- Carries one swivel caster of a hospital robot above an opening in the robot's base plate.
- Base plate: mild steel, 4.76 mm thick, upper face 38 mm above the floor.
- Opening: 124 mm wide, centred on the swivel axis. Its two sides run straight from 37 mm inboard of the axis to the plate's edge, 61 mm outboard.
- Caster: mounting face 90 mm above the floor, with an M12 stem that reaches 25 mm above that face. Below it, fork and wheels sweep a 57 mm radius round the axis.
- Worst load: 930 N upward at the wheels, which touch the floor 20 mm off the swivel axis, when a 190 kg robot stands on two of its four casters.
- Indoors, on floors that are washed daily.
- 240 a year.

The caster's face must sit 52 mm above the base plate, over a hole, with nothing inside a 57 mm radius. A U of plate does that in one piece: laser-cut S235, two bends, welded to the steel plate by both legs, then painted with it against the daily washing.

The legs stand 126.5 mm apart inside, so they clear the wheels by 6 mm and land just beyond the edges of the 124 mm opening. The bridge is 70 mm wide, which keeps both legs on the straight part of those edges.

Thickness comes from bending across the 13 mm stem hole. With the caster's 20 mm trail turned along the span, the nearer leg takes 930 N × (63.25 + 20) / 126.5 = 612 N. Taken as a simple beam, 612 N × 63.25 mm = 38.7 N m on a section 57 × 4.76 mm gives 180 MPa, against a yield of 235. On the same reckoning a 3 mm plate would reach about 450 MPa, above yield. At 4.76 mm, washer and lock nut still fit on the 25 mm stem.

CAD program (CadQuery, mm):

```python
"""Caster bridge. z = 0 is the base plate's upper face, 38 mm above the floor; the z axis is the caster's swivel axis."""

import cadquery as cq

T_PLATE = 4.76
R_PLATE = 6
CLEAR = {3: 3.4, 4: 4.5, 5: 5.5, 6: 6.6, 8: 9, 12: 13}  # clearance holes
BASE_TOP = 38
CASTER_H = 90
BRIDGE_L, BRIDGE_W = 136, 70


def block(length, height, r):
    """A block as wide as the bridge, standing on z = 0, with its upper long edges rounded."""
    return (
        cq.Workplane("XY")
        .box(length, BRIDGE_W, height, centered=(True, True, False))
        .edges("|Y and >Z")
        .fillet(r)
    )


top = CASTER_H + T_PLATE - BASE_TOP
bridge = (
    block(BRIDGE_L, top, R_PLATE + T_PLATE)
    .cut(block(BRIDGE_L - 2 * T_PLATE, top - T_PLATE, R_PLATE))
    .faces(">Z")
    .workplane(origin=(0, 0, top))
    .hole(CLEAR[12])
)

result = bridge
```
